- Carries the steel rod from which a thumb piano's keys ring, and passes their vibration into the soundboard.
- The rod is 1.9 mm in diameter and 101 mm long. Its top must lie 9.9 mm above the soundboard's face, within about 0.1 mm, since this height sets the keys' spring force.
- Seventeen keys on 5.75 mm centres cross the rod at right angles and press it down with 22 N each, 368 N in all. They slope up toward the player by about 9 degrees and must touch nothing but the rod.
- Tuning drags the keys across the rod. It must neither roll away nor creep out sideways, yet it should drop in by hand.
- The soundboard is 116 mm wide here. A steel clamp stands 19 mm behind the rod's centre.
- 30,000 a year, used indoors.

Maple is hard enough to hold a thin rod under 368 N and carries vibration well. The strip is 105 x 10 mm and 9 mm high, and presses on the board with only 0.35 MPa.

A half-round groove, 2 mm wide and 1 mm deep, runs along the crown. Its floor is 8 mm above the face, so the 1.9 mm rod tops out at 9.9 mm. The rod stands 0.9 mm above the wood, and the crown falls away at a 5 mm radius, which keeps the sloping keys clear.

The groove stops 0.75 mm short of each end, so the rod cannot creep out. It has 0.1 mm of play in width and at least 0.5 mm in length for dropping in.

The strip is crosscut from moulding. A ball-ended cutter then routes the groove, which gives it round ends.

The model, in FreeCAD:

```python
"""Bridge."""

import FreeCAD as App
import Part
from FreeCAD import Vector

STRIP_W = 10
BRIDGE_L = 105
BRIDGE_H = 9
ROD_L = 101
GROOVE_D, GROOVE_L = 2, ROD_L + 0.5  # half round, along the bridge's crown


def make_strip(length, height):
    x = -length / 2
    shoulder = height - STRIP_W / 2
    right = Vector(x, STRIP_W / 2, shoulder)
    left = Vector(x, -STRIP_W / 2, shoulder)
    sides = Part.makePolygon(
        [left, Vector(x, -STRIP_W / 2, 0), Vector(x, STRIP_W / 2, 0), right]
    )
    crown = Part.Arc(right, Vector(x, 0, height), left).toShape()
    profile = Part.Face(Part.Wire(sides.Edges + [crown]))
    return profile.extrude(Vector(length, 0, 0))


# the rod's groove stops short of both ends
groove = Part.makeCylinder(
    GROOVE_D / 2, GROOVE_L, Vector(-GROOVE_L / 2, 0, BRIDGE_H), Vector(1, 0, 0)
)
groove_ends = [
    Part.makeSphere(GROOVE_D / 2, Vector(x, 0, BRIDGE_H), Vector(0, 1, 0))
    for x in (-GROOVE_L / 2, GROOVE_L / 2)
]

result = make_strip(BRIDGE_L, BRIDGE_H).cut(groove).cut(groove_ends)
Part.show(result)
```
